This pump wheel moves filtered pond water: 0.83 l/s or more, against 1.3 m of head, at 3,000 rpm. The motor may start in either direction, and holds no more than 0.12 N m.

Datum: the top face of the rotor below, on the shaft's axis.
- The shaft is fixed, ceramic, 5 across. The wheel turns on it, in water.
- On the rotor stand a hub 10 across and a driving rib that fills 60° out to radius 7.7, both 8 high. The rotor must turn about 240° before it takes the wheel along, and then strikes it with about 2 N m.
- The pump chamber is 55 across, from height 9.5 to 32.5. Below 9.5 there is a well 23.6 across.
- Water enters from above by a 26 eye. A thrust washer lies at 29.5.

We make 12,000 pumps a year.

The direction of turning isn't known, so the vanes are straight and radial: six of them, 1.6 mm thick and 13 mm high. At 36 mm across, the tips run at 5.7 m/s. The ideal head is 5.7² / 9.81 = 3.3 m, which leaves room for the losses of straight vanes. I estimate 0.95 l/s at 0.073 N m. The vanes end 1.5 mm under the cover and are cut down at the eye to let the water in.

Below the vanes a tubular skirt, 16 mm inside with a 2 mm wall, reaches down over the rotor's rib. It carries the wheel's own 60° rib and backs it against the starting blow. Two 60° ribs leave 240° free. A flute in the skirt's outside, behind the rib, keeps the wall near 2 mm as far up as the rotor's hub reaches. In the 10 mm above that, the rib joins the wheel's own hub, and nearly 5 mm stand between flute and bore. That spot can sink: cut some of the first mouldings open there and look for voids.

Acetal runs on the wet shaft without grease. The bore is moulded at 5 mm on a core pin, as a solid hub would leave voids, and is then reamed to 5.2 mm.

The part in build123d (millimetres):

```python
"""Impeller. The brief's datum, the rotor's top face, is at z = 44 here. The carrier is the rotor's plastic part, and the dogs are the two driving ribs."""

import math
from build123d import *

DRAFT = 0.6                     # ribs and bores
PLAY = 0.2                      # between moulded pieces
EYE_D = 26
STACK_Z, LAMINATION_T, LAMINATIONS = 10, 0.5, 64
STACK_H = LAMINATION_T * LAMINATIONS
SHAFT_D = 5
SHAFT_PLAY = 0.2
CARRIER_FLANGE_T = 2
DOG_H = 8
DOG_ANGLE = 60
DOG_HUB_D, DOG_GAP = 10, 0.3                            # the carrier's dog stands on a hub, and each dog runs that clear of the other piece
SKIRT_BORE, SKIRT_WALL, SKIRT_GAP, FLUTE_D = 16, 2, 0.5, 5.6        # the impeller's tubular skirt covers both dogs, and backs its own
HUB_D, HUB_TOP, IMPELLER_D, VANE_Z, VANE_TOP, VANE_T, VANES, DISC_D = 11, 73, 36, 62, 75, 1.6, 6, 28     # 0.95 l/s at 1.3 m of head, for 0.073 N m


def tan(degrees):
    return math.tan(math.radians(degrees))


def spun(point, degrees):
    """A point of the plan, turned about the middle."""
    return tuple(Vector(*point).rotate(Axis.Z, degrees))[:2]


def profile(points, plane=Plane.XZ):
    """A closed outline of straight lines."""
    with BuildSketch(plane) as sketch:
        with BuildLine():
            Polyline(*points, close=True)
        make_face()
    return sketch.sketch


def rib(x0, x1, y0, y1, root, tip, draft=DRAFT):
    """An upright block of these sizes at its tip, which grows by its draft toward its root."""
    with BuildPart() as block:
        for z, grow in ((root, 2 * abs(tip - root) * tan(draft)), (tip, 0)):
            with BuildSketch(Plane.XY.offset(z)):
                with Locations(((x0 + x1) / 2, (y0 + y1) / 2)):
                    Rectangle(abs(x1 - x0) + grow, abs(y1 - y0) + grow)
        loft(ruled=True)
    return block.part


def cone(d0, z0, d1, z1, at=Plane.XY):
    """A drafted pin or bore along the plane's z."""
    with BuildPart() as pin:
        revolve(profile([(0, z0), (d0 / 2, z0), (d1 / 2, z1), (0, z1)]), Axis.Z)
    return at * pin.part


DOG_Z = STACK_Z + STACK_H + CARRIER_FLANGE_T
DOG_TOP = DOG_Z + DOG_H
HUB_FOOT, SKIRT_FOOT = DOG_TOP + PLAY, DOG_Z + SKIRT_GAP


def dog(section, way, start):
    """A sector of that section, which narrows upward (1) or downward (-1): the drafted flanks of the two dogs meet flat."""
    half = DOG_ANGLE / 2
    with BuildPart() as tooth:
        for z in (DOG_Z, VANE_Z):
            with BuildSketch(Plane.XY.offset(z)):
                apex = way * (z - DOG_Z) * tan(DRAFT) / math.sin(math.radians(half))
                Polygon((apex, 0), (apex + SKIRT_BORE, -SKIRT_BORE * tan(half)), (apex + SKIRT_BORE, SKIRT_BORE * tan(half)), align=None)
        loft(ruled=True)
        revolve(profile(section), Axis.Z, mode=Mode.INTERSECT)
    return tooth.part.rotate(Axis.Z, start + half)


def shaft_bore(z0, z1):
    """A water-lubricated bearing on the fixed shaft."""
    r = (SHAFT_D + SHAFT_PLAY) / 2
    with BuildPart() as bore:
        revolve(profile([(0, z0), (r + 0.4, z0), (r, z0 + 0.4), (r, z1 - 0.4), (r + 0.4, z1), (0, z1)]), Axis.Z)
    return bore.part


hub, bore, skirt, grow = DOG_HUB_D / 2, SKIRT_BORE / 2, SKIRT_BORE / 2 + SKIRT_WALL, (VANE_Z - SKIRT_FOOT) * tan(DRAFT)
with BuildPart() as impeller:
    revolve(profile([(0, HUB_FOOT), (hub, HUB_FOOT), (hub + grow, VANE_Z), (bore - grow, VANE_Z), (bore, SKIRT_FOOT), (skirt, SKIRT_FOOT), (skirt + grow, VANE_Z),
                     (DISC_D / 2, VANE_Z), (DISC_D / 2, VANE_Z + 2), (HUB_D / 2 + 0.2, VANE_Z + 2), (HUB_D / 2, HUB_TOP), (0, HUB_TOP)]), Axis.Z)
    # straight vanes, as the motor starts either way; they are cut down at the eye
    with BuildPart(mode=Mode.PRIVATE) as vane:
        add(rib(HUB_D / 2 - 1, IMPELLER_D / 2 - 0.2, -VANE_T / 2, VANE_T / 2, VANE_Z, VANE_TOP))
        extrude(profile([(0, VANE_TOP - 8), (HUB_D / 2 + 2, VANE_TOP - 8), (EYE_D / 2 - 1, VANE_TOP), (0, VANE_TOP)]), VANE_T, both=True, mode=Mode.SUBTRACT)
    with PolarLocations(0, VANES):
        add(vane.part)
    # its dog runs up inside the skirt, and joins the hub above the carrier's; a flute behind it thins the wall
    tip = hub + DOG_GAP
    add(dog([(tip, SKIRT_FOOT), (bore + 1, SKIRT_FOOT), (bore + 1, VANE_Z), (hub - 1, VANE_Z), (hub - 1, HUB_FOOT), (tip - DOG_H * tan(DRAFT), HUB_FOOT)], -1, DOG_ANGLE))
    with Locations(spun((skirt, 0), 1.5 * DOG_ANGLE)):
        add(cone(FLUTE_D, SKIRT_FOOT, FLUTE_D - 2 * grow, VANE_Z), mode=Mode.SUBTRACT)
    add(shaft_bore(HUB_FOOT, HUB_TOP), mode=Mode.SUBTRACT)

result = impeller.part
```
